- Covers a pivot on a robot arm's levelling links and holds its bearing in the link.
- Datum: the link's outer face, z outward. The link's end is round, 20 mm across, with a cheek at least 3 mm thick that may be drilled round the 10 mm bearing bore.
- On one side of the link the bearing has a flange, 11.6 mm across and 0.8 mm thick, lying on the face. It must be centred on and held.
- On the other side a plain 10 mm ring stands 0.8 mm proud and must stay free. One cap has to serve both sides.
- The pivot's screw head reaches z = 2.45; it has a 6.9 mm flange and a 2 mm hexagon socket. Fitters want to check its tightness with the cap on.
- Force along the pivot: about 25 N.
- 6,000 a year, in plain view.

Both sides can share one cap if its inside is stepped. The first step, 11.7 mm across and 0.7 mm deep, +0/-0.05, centres on the bearing's flange and holds it down. A step as deep as the flange is thick, 0.8 mm, would leave a flange a few hundredths thinner loose. At 0.7 mm the cap presses on the flange and stands about 0.1 mm off the link. The second, 10.4 mm across, goes to 2.7 mm, so a plain 10 mm ring and the screw's head stand free in it.

A 6.2 mm hole in the lid lets a key reach the screw. It is smaller than the screw's 6.9 mm flange, so a loose screw cannot fall out.

The outside matches the link's 20 mm end and is 3.5 mm thick. Three countersunk M2 screws on a 7.25 mm radius fit between flange and rim, with their heads about 0.5 mm inside the edge. The steps are concentric, so I turn the cap from stainless 303 bar and then drill it; it needs no coating.

The part in CadQuery (millimetres):

```python
"""Elbow cap."""

import cadquery as cq

CLEAR = {2: 2.2, 2.5: 2.7, 3: 3.4, 4: 4.5, 5: 5.5}
SUNK_HEAD = 2.24
PIVOT_FLANGE = (11.6, 0.8)
CAP_D = 20
CAP_T = 3.5
CAP_CIRCLE = 7.25
CAP_HOLE = 6.2
CAP_RELIEF = (10.4, 2.7)
CAP_GRIP = 0.1  # the first step is so much shallower than the flange, so that the cap presses on it

(relief, depth), flange, step = CAP_RELIEF, PIVOT_FLANGE[0] / 2 + 0.05, PIVOT_FLANGE[1] - CAP_GRIP  # step +0/-0.05

result = (
    cq.Workplane("XY")
    .circle(CAP_D / 2)
    .extrude(CAP_T)
    .faces(">Z")
    .edges()
    .chamfer(0.2)
    .cut(cq.Workplane("XY").circle(flange).extrude(step))
    .cut(cq.Workplane("XY").circle(relief / 2).extrude(depth))
    .faces(">Z")
    .workplane(origin=(0, 0, CAP_T))
    .hole(CAP_HOLE)
    .polarArray(CAP_CIRCLE, 0, 360, 3)
    .cskHole(CLEAR[2], SUNK_HEAD * 2, 90)
)
```
